This covers the engine of a slope mower from above and in front, and lets its air through. Datum: the middle of the deck's front edge, on its top face; mm.

- The deck's opening is 360 wide, open to the front, and ends 380 behind the datum.
- Ahead of the deck, two walls, 368 over their outsides, fall forward at 30 degrees for about 300.
- Two bought mesh screens are riveted on: 220 × 386 on top, 148 × 410 in front.
- Four clips hold it to the deck, screwed 266 either side of the centre, 119 and 248 behind the datum.
- The fuel tank's cowl reaches back to 207 ahead of the datum, about 100 below it, and comes off before the cover.
- A tube cage leaves 571 between its rails, and its top is 62 above the deck. A 25 mm cross bar joins the rails, its axis 180 ahead of the datum and 42 below it. The cover must come out with the cage on.
- Weight this high costs stability: 2 kg at most.
- 150 a year.

The weight limit picks the material. About 0.28 m² of 1.5 mm sheet weighs 1.1 kg in aluminium 5052 and 3.3 kg in steel. This grade also folds without cracking. The cover is one laser-cut blank, folded and powder-coated.

The top lies 37 mm above the deck, below the cage. Its sides fold down at 50 degrees and end 2 mm above the deck, about 500 mm apart, so the cover passes between the rails. Its front reaches under the cross bar, so it can't go straight up: with the tank's cowl off, it is lifted 25 mm, drawn 165 mm back up the slope and then lifted out. The sides carry the rivet holes for the clips.

The front folds down at 30 degrees, parallel to the walls, and runs 388 mm. It is up to 462 mm wide and overhangs both walls, with 25 mm edge flanges to stiffen it.

The windows are 184 × 350 and 112 × 374 mm, so each screen laps 18 mm all round for its rivets.

A tongue 370 mm wide runs on past the opening's end and stands on the deck. Beside it the cover ends 40 mm short of the opening's end, so a tongue of 266 mm would leave a hole of 40 × 44 mm on each side. Through the right one a hand could reach the running pump belts, about 180 mm below. At 370 mm the side flanges stand on the deck outside the opening. The tongue ends 410 mm behind the datum, 30 mm ahead of the deck's stop button, and passes over the button when the cover is drawn back.

Beside the tongue the cover's rear edge would still stand 35 mm open, and a hand could turn in there to the same belts. So a lip is folded down on each side to 19 mm above the deck, and the tongue's side flange starts 17 mm behind it. ISO 13857 asks for 120 mm behind gaps of up to 20 mm, and the belts lie deeper than that.

CAD program (build123d, mm):

```python
"""Engine cover. The origin lies on the underside of the top, 40 behind the datum and 35.5 above it; +x is the rear.

WALL_TOP, DECK and COVER_TOP are heights over the machine's own zero, which lies 630 below the datum.
"""

import math
from build123d import *

RIVET_HOLE = 4.3
WALL_TOP = 628
COVER_T, COVER_TOP, COVER_X, COVER_HALF, TONGUE = 1.5, 667, (17, 300), 220, (367, 185)  # the tongue is wider than the deck's opening
REAR_LIP = 15  # keeps hands out beside the tongue
SLOPE, SLOPE_L, SLOPE_HALF, CHAMFER, CHAMFER_L = 30, 388, 228, 50, 43
TOP_SCREEN, TOP_SCREEN_X = (184, 350), 137
FRONT_SCREEN = (112, 374)
FRONT_SCREEN_AT = 78
SCREEN_LAP = 11
CLIP_X = (79, 208)
CLIP_RIVET = 24
DECK_T = 2
DECK = WALL_TOP + DECK_T


def pose(origin, z_dir=(0, 0, 1), x_dir=None):
    return Plane(origin=origin, x_dir=x_dir, z_dir=z_dir).location


def polar(p, r, angle):
    return (p[0] + r * math.cos(math.radians(angle)), p[1] + r * math.sin(math.radians(angle)))


def spot(place, *local):
    return tuple((place * Pos(*local)).position)


def outline(corners):
    """A face bounded by the corners, each rounded by its third number."""
    ends = []
    for before, here, after in zip(corners[-1:] + corners[:-1], corners, corners[1:] + corners[:1]):
        p = Vector(here[:2])
        if len(here) == 2:
            ends.append([p])
            continue
        u, v = (Vector(before[:2]) - p).normalized(), (Vector(after[:2]) - p).normalized()
        half, r = math.acos(u.dot(v)) / 2, here[2]
        ends.append([p + u * (r / math.tan(half)), p + (u + v).normalized() * (r / math.sin(half) - r), p + v * (r / math.tan(half))])
    edges = [Edge.make_three_point_arc(*e) for e in ends if len(e) == 3]
    edges += [Edge.make_line(a[-1], b[0]) for a, b in zip(ends, ends[1:] + ends[:1]) if (a[-1] - b[0]).length > 1e-6]
    face = Face(Wire(edges))
    return face if face.normal_at().Z > 0 else -face


def beyond_bend(base, a, b, angle, t, r=None):
    """The bend's axis and the flange's plane for the edge a-b of a sheet on base; the flange's x runs from b to a."""
    r, start = r or t, base.from_local_coords(b)
    along = (base.from_local_coords(a) - start).normalized()
    axis = Axis(start + base.z_dir * (r + t if angle > 0 else -r), along * math.copysign(1, angle))
    up = base.z_dir.rotate(Axis((0, 0, 0), axis.direction), abs(angle))
    return axis, Plane(axis.position - up * (r + t if angle > 0 else -r), along, up)


def fold(base, a, b, angle, t, length=0, r=None):
    """Adds a bend on the edge a-b and a square flange of that length; gives the flange's plane."""
    axis, flange = beyond_bend(base, a, b, angle, t, r)
    end = [base.from_local_coords((*p, z)) for p, z in ((a, 0), (b, 0), (b, t), (a, t))]
    add(Solid.revolve(Face(Wire.make_polygon(end)), abs(angle), axis))
    if length:
        add(Solid.make_box(math.dist(a, b), length, t, flange))
    return flange


def holes(points, d):
    """Round holes in the open sketch."""
    add([Face(Wire.make_circle(d / 2, Plane((*p, 0)))) for p in points], mode=Mode.SUBTRACT)


def rod(d, a, b, mode=Mode.ADD):
    """A cylinder from point a to point b."""
    way = Vector(b) - Vector(a)
    add(Solid.make_cylinder(d / 2, way.length, Plane(origin=a, z_dir=way)), mode=mode)


def screen_rivets(size):
    x, y = (v / 2 + SCREEN_LAP for v in size)
    return [(s * x, k * (y - 25) / 1.5) for s in (-1, 1) for k in (-1.5, -0.5, 0.5, 1.5)] + [(0, -y), (0, y)]


SLOPE_BEND = (Plane.XY, (COVER_X[0], COVER_HALF - 1), (COVER_X[0], 1 - COVER_HALF), -SLOPE, COVER_T)
SLOPE_PLANE = Plane(beyond_bend(*SLOPE_BEND)[1].location * Pos(COVER_HALF - 1, 0) * Rot(0, 0, 90))  # x runs down the slope
CLIP_KNEE = COVER_HALF + 2 * COVER_T * math.tan(math.radians(CHAMFER / 2)) + (COVER_TOP - DECK) / math.tan(math.radians(CHAMFER))
CLIP_HOLE = polar((CLIP_KNEE, 0), CLIP_RIVET, 180 - CHAMFER)  # (y, height over the deck)
CLIP_RIVETS = [pose((x + dx, s * CLIP_HOLE[0], DECK + CLIP_HOLE[1]), (0, s * math.sin(math.radians(CHAMFER)), math.cos(math.radians(CHAMFER))))
               for s in (-1, 1) for x in CLIP_X for dx in (-9, 9)]

(front, rear), (tip, narrow) = COVER_X, TONGUE
with BuildPart() as part:
    with BuildSketch():
        add(outline([(front, -COVER_HALF), (rear, -COVER_HALF), (rear, -narrow), (tip, -narrow), (tip, narrow), (rear, narrow),
                     (rear, COVER_HALF), (front, COVER_HALF)]))
        with Locations((TOP_SCREEN_X, 0)):
            RectangleRounded(*TOP_SCREEN, 24, mode=Mode.SUBTRACT)
            holes(screen_rivets(TOP_SCREEN), RIVET_HOLE)
    extrude(amount=COVER_T)
    fold(Plane.XY, (front + 1, -COVER_HALF), (rear, -COVER_HALF), -CHAMFER, COVER_T, CHAMFER_L)
    fold(Plane.XY, (rear, COVER_HALF), (front + 1, COVER_HALF), -CHAMFER, COVER_T, CHAMFER_L)
    root = rear + REAR_LIP + 5  # in the flat blank the lips lie ahead of the tongue's side flanges
    for a, b in (((root, -narrow), (tip - 1, -narrow)), ((tip, 1 - narrow), (tip, narrow - 1)), ((tip - 1, narrow), (root, narrow))):
        fold(Plane.XY, a, b, -90, COVER_T, COVER_TOP - DECK - 2 * COVER_T)
    near, far, flare = narrow + 5, COVER_HALF - 1, REAR_LIP / math.tan(math.radians(CHAMFER))  # the lips widen along the folded sides
    for a, b, (start, end) in (((rear, near), (rear, far), (-flare, 0)), ((rear, -far), (rear, -near), (0, flare))):
        with BuildSketch(fold(Plane.XY, a, b, -90, COVER_T)):
            add(outline([(0, 0), (far - near, 0), (far - near + end, REAR_LIP, 3), (start, REAR_LIP, 3)]))
        extrude(amount=COVER_T)
    fold(*SLOPE_BEND)
    with BuildSketch(SLOPE_PLANE):
        half = [(0, COVER_HALF - 1), (60, COVER_HALF - 1), (110, SLOPE_HALF), (SLOPE_L, SLOPE_HALF)]
        add(outline([(x, -y) for x, y in half] + half[::-1]))
        with Locations((FRONT_SCREEN_AT, 0)):
            RectangleRounded(*FRONT_SCREEN, 24, mode=Mode.SUBTRACT)
            holes(screen_rivets(FRONT_SCREEN), RIVET_HOLE)
    extrude(amount=COVER_T)
    fold(SLOPE_PLANE, (115, -SLOPE_HALF), (SLOPE_L, -SLOPE_HALF), -90, COVER_T, 25)
    fold(SLOPE_PLANE, (SLOPE_L, SLOPE_HALF), (115, SLOPE_HALF), -90, COVER_T, 25)
    for place in CLIP_RIVETS:
        local = Pos(0, 0, COVER_T - COVER_TOP) * place
        rod(RIVET_HOLE, spot(local, 0, 0, 1), spot(local, 0, 0, -3), Mode.SUBTRACT)

result = part.part
```
